- Joins two motor units in a robot's left shoulder, at right angles.
- Datum: the pitch unit's output face, on its axis. X forward, Y outward along that axis, Z up.
- Pitch output: 46 mm face, 16 mm pilot, six M4 on a 36 mm circle, 4 mm dowel. A cable leaves through its middle. A 5 mm stop pin sits in this part at Z -28.
- Roll unit: 80 mm body, axis along X at Y 56.5, Z -16.5, front face at X 35, body rearward. Six M3 on a 74 mm circle; its 46 mm output faces forward.
- The next link's 5 mm stop pin, at 28 mm radius, swings 201° in all.
- A cover of 57 mm radius about Y 61, Z -7 meets this part at X 35, with M3 at Y 52, Z 35 and Y 95, Z 14.
- Up to 75 N m about any axis. 50 a year.

Two faces at right angles call for an angle, milled from solid 7075 so that both seats come from one piece.

The foot on the pitch output is 8 mm thick, with the M4 heads sunk to leave 4 mm under them. The face for the roll unit is 5 mm. A 6 mm deep skirt with a 2.9 mm wall surrounds the unit's body, centres it and stiffens the plate.

The inside corner is the critical place. I run the skirt into the foot with an 8.5 mm cove. Just outside the output's face the foot is 60 mm high and 8.4 mm thick, so 75 N m of bending gives about 107 MPa.

The opening for the roll output is widened into a slot whose ends stop the next link's pin. The pitch stop pin needs metal 28 mm below the axis, so the foot reaches down to 34 mm there. The front plate spreads to the cover's 57 mm radius and closes it, with two tapped M3 holes.

The part in FreeCAD (millimetres):

```python
"""Left shoulder bracket. An angle from the pitch output to the roll unit's face. The skirt round the unit runs on into the foot, with a cove."""

import math
import FreeCAD as App
import Part
from FreeCAD import Vector

PILOT_PLAY = 0.1
SEAT_PRESS = 0.02
GAP = 0.5
CLEARANCE = {2: 2.4, 2.5: 2.9, 3: 3.4, 4: 4.5, 5: 5.5, 6: 6.6, 8: 9}  # ISO 273 medium
COUNTERBORE = {3: 6.5, 4: 8, 5: 10, 6: 11}  # DIN 974
COUNTERSINK = 2.24  # ISO 10642, times d


class ARM:
    """One size of joint unit. Z is its axis, 0 the housing's front face, and the output looks toward +Z."""
    outside = 80
    plate = 5  # of the link that carries the unit
    hub = 46
    pilot = 16
    mount = (3, 37)  # thread, radius
    output = (4, 18)  # thread, radius
    stop = (5, 10, 28)  # the end stop's pin: diameter, length, radius
    z_output = plate + 1


SHOULDER_TILT = 25
ROLL_OUT = 56.5
ROLL_DROP = 16.5
RANGE = {"shoulder roll": (-19, 178)}
OVERRUN = 2  # from the end of a range to its stop
ARM_RING = 44
SHOULDER_FLANGE, SHOULDER_HEEL, SHOULDER_FOOT, SHOULDER_FRONT, ARM_SKIRT, ARM_COVE, ARM_ROLL_PLUG = 26, 34, 8, 35, 6, 8.5, 160
SHOULDER_DOME = (61, -7, 57)
SHOULDER_SCREWS = [(52, 35), (95, 14)]


def polar(radius, angle, centre=(0, 0)):
    return Vector(centre[0] + radius * math.cos(math.radians(angle)), centre[1] + radius * math.sin(math.radians(angle)), 0)


def bolt_circle(radius, count=6, first=30):
    return [polar(radius, first + k * 360 / count) for k in range(count)]


def belt(circles, place):
    """The outline that runs anticlockwise round (x, y, radius) circles on their tangents."""
    onward = circles[1:] + circles[:1]
    angles = []
    for (x0, y0, r0), (x1, y1, r1) in zip(circles, onward):
        angles.append(math.degrees(math.atan2(y1 - y0, x1 - x0) - math.acos((r0 - r1) / math.hypot(x1 - x0, y1 - y0))))
    edges = []
    for k, ((x0, y0, r0), (x1, y1, r1)) in enumerate(zip(circles, onward)):
        start, end = angles[k - 1], angles[k]
        middle = start + (end - start) % 360 / 2
        leave = polar(r0, end, (x0, y0))
        edges.append(Part.Arc(polar(r0, start, (x0, y0)), polar(r0, middle, (x0, y0)), leave).toShape())
        edges.append(Part.LineSegment(leave, polar(r1, end, (x1, y1))).toShape())
    return Part.Face(Part.Wire(edges)).transformed(place.toMatrix())


def spots(place, points, z):
    """Places on a face, with Z out of the metal."""
    return [place * App.Placement(Vector(p.x, p.y, z), App.Rotation()) for p in points]


def drill(places, diameter, depth):
    hole = Part.makeCylinder(diameter / 2, depth, Vector(0, 0, -depth))
    return [hole.transformed(p.toMatrix()) for p in places]


def countersunk(places, thread, depth, over=0.2):
    head = COUNTERSINK * thread
    high = (head - thread) / 2 + over
    sink = Part.makeCone(thread / 2, head / 2 + over, high, Vector(0, 0, over - high))
    return drill(places, CLEARANCE[thread], depth) + [sink.transformed(p.toMatrix()) for p in places]


X = Vector(1, 0, 0)
Y = Vector(0, 1, 0)
BACK = Vector(-1, 0, 0)


def seat(origin, out, window):
    """A place with Z along out and X along window."""
    return App.Placement(Vector(*origin), App.Rotation(window, out.cross(window), out, "ZXY"))


def unit_seat(u, place, depth, stop):
    """The recess that centres a housing, the opening for its output, and the holes for its six screws."""
    centre = [Vector(0, 0, 0)]
    tools = drill([place], u.outside + 2 * PILOT_PLAY, depth)
    tools += drill(spots(place, centre, u.plate), u.hub + 2, u.plate)
    tools += countersunk(spots(place, bolt_circle(u.mount[1]), u.plate), u.mount[0], u.plate)
    tools.append(stop_slot(u, stop).extrude(Vector(0, 0, u.plate)).transformed(place.toMatrix()))
    return tools


def output_seat(u, place, thick, grip, stop):
    """Pilot bore, dowel hole and bolt circle of a link that is thick where it lies on an output; the heads bear at grip."""
    top = u.z_output + thick
    screws = spots(place, bolt_circle(u.output[1]), top)
    dowel = Vector(-(u.pilot / 2 + u.output[1]) / 2, 0, 0)
    tools = drill(spots(place, [Vector(0, 0, 0)], top), u.pilot, thick)
    tools += drill(spots(place, [dowel], top), u.output[0] + PILOT_PLAY, thick)
    tools += drill(screws, CLEARANCE[u.output[0]], thick)
    tools += drill(screws, COUNTERBORE[u.output[0]], thick - grip)
    tools += drill(spots(place, [polar(u.stop[2], STOPS[stop][0])], top), u.stop[0] - SEAT_PRESS, thick)
    return tools


def stop_slot(u, kind):
    """Widens the opening in a unit's seat as far as the next link's stop pin may swing."""
    (pin, _, radius), (low, high), centre = u.stop, RANGE[kind], STOPS[kind][1]
    half, outer = (high - low) / 2 + OVERRUN + math.degrees(math.asin(pin / 2 / radius)), radius + pin / 2 + 1
    corner = pin / 2 + GAP
    inner = outer - corner
    turn = math.degrees(math.asin(corner / inner))
    reach = math.sqrt(inner ** 2 - corner ** 2)
    first, last = centre - half, centre + half
    c0, c1 = polar(inner, first + turn), polar(inner, last - turn)
    a, b = polar(reach, first), polar(outer, first + turn)
    c, d = polar(outer, last - turn), polar(reach, last)
    origin = Vector(0, 0, 0)
    edges = [
        Part.LineSegment(origin, a).toShape(),
        Part.Arc(a, c0 + polar(corner, first - 45 + turn / 2), b).toShape(),
        Part.Arc(b, polar(outer, centre), c).toShape(),
        Part.Arc(c, c1 + polar(corner, last + 45 - turn / 2), d).toShape(),
        Part.LineSegment(d, origin).toShape(),
    ]
    return Part.Face(Part.Wire(edges))


MIDDLE = {kind: sum(ends) / 2 for kind, ends in RANGE.items()}
STOPS = {"shoulder pitch": (270, 0), "shoulder roll": (0, 270 - SHOULDER_TILT - ARM_ROLL_PLUG + MIDDLE["shoulder roll"])}
SHOULDER_OUTPUT = seat((0, -ARM.z_output, 0), Y, BACK)
plug = polar(1, ARM_ROLL_PLUG)
ARM_ROLL_SEAT = seat((SHOULDER_FRONT, ROLL_OUT, -ROLL_DROP), X, Vector(0, plug.x, plug.y))


def cove(corner):
    """The room in an inside corner of a bracket, whose legs run toward -X and +Y."""
    (x, y), far = corner, 4 * ARM_RING
    room = Part.makeBox(far, far, 2 * ARM_RING, Vector(x - far, y, -ARM_RING))
    inside = [e for e in room.Edges if e.CenterOfMass.distanceToPoint(Vector(x, y, 0)) < 0.001]
    return room.makeFillet(ARM_COVE, inside)


def shoulder_skirt():
    return belt([(ROLL_OUT, -ROLL_DROP, ARM_RING - 1), (3, SHOULDER_FLANGE, 3), (3, -SHOULDER_HEEL, 3)], front)


face, back, radius = SHOULDER_FRONT + ARM.plate, SHOULDER_FRONT - ARM_SKIRT, ARM.stop[2]
front = seat((SHOULDER_FRONT, 0, 0), X, Y)
foot = [(0, 0, SHOULDER_FLANGE), (0, -radius, SHOULDER_HEEL - radius), (face - 3, 3 - SHOULDER_HEEL, 3), (face - 3, SHOULDER_FLANGE - 3, 3)]

piece = belt(foot, seat((0, 0, 0), Vector(0, -1, 0), X)).extrude(Y * (SHOULDER_FOOT + ARM_COVE))
piece = piece.cut(cove((back, SHOULDER_FOOT)))
dome = belt([SHOULDER_DOME, (3, SHOULDER_FLANGE, 3), (3, -SHOULDER_HEEL, 3)], front).extrude(X * ARM.plate)
piece = piece.fuse(dome).removeSplitter()
piece = piece.fuse(shoulder_skirt().extrude(BACK * ARM_SKIRT)).removeSplitter()

tools = unit_seat(ARM, ARM_ROLL_SEAT, ARM_SKIRT + 2, "shoulder roll")
tools += output_seat(ARM, SHOULDER_OUTPUT, SHOULDER_FOOT, 4, "shoulder pitch")
tools += drill([seat((face, y, z), X, Y) for y, z in SHOULDER_SCREWS], 3, ARM.plate)
for tool in tools:
    piece = piece.cut(tool)

result = piece.removeSplitter()
Part.show(result)
```
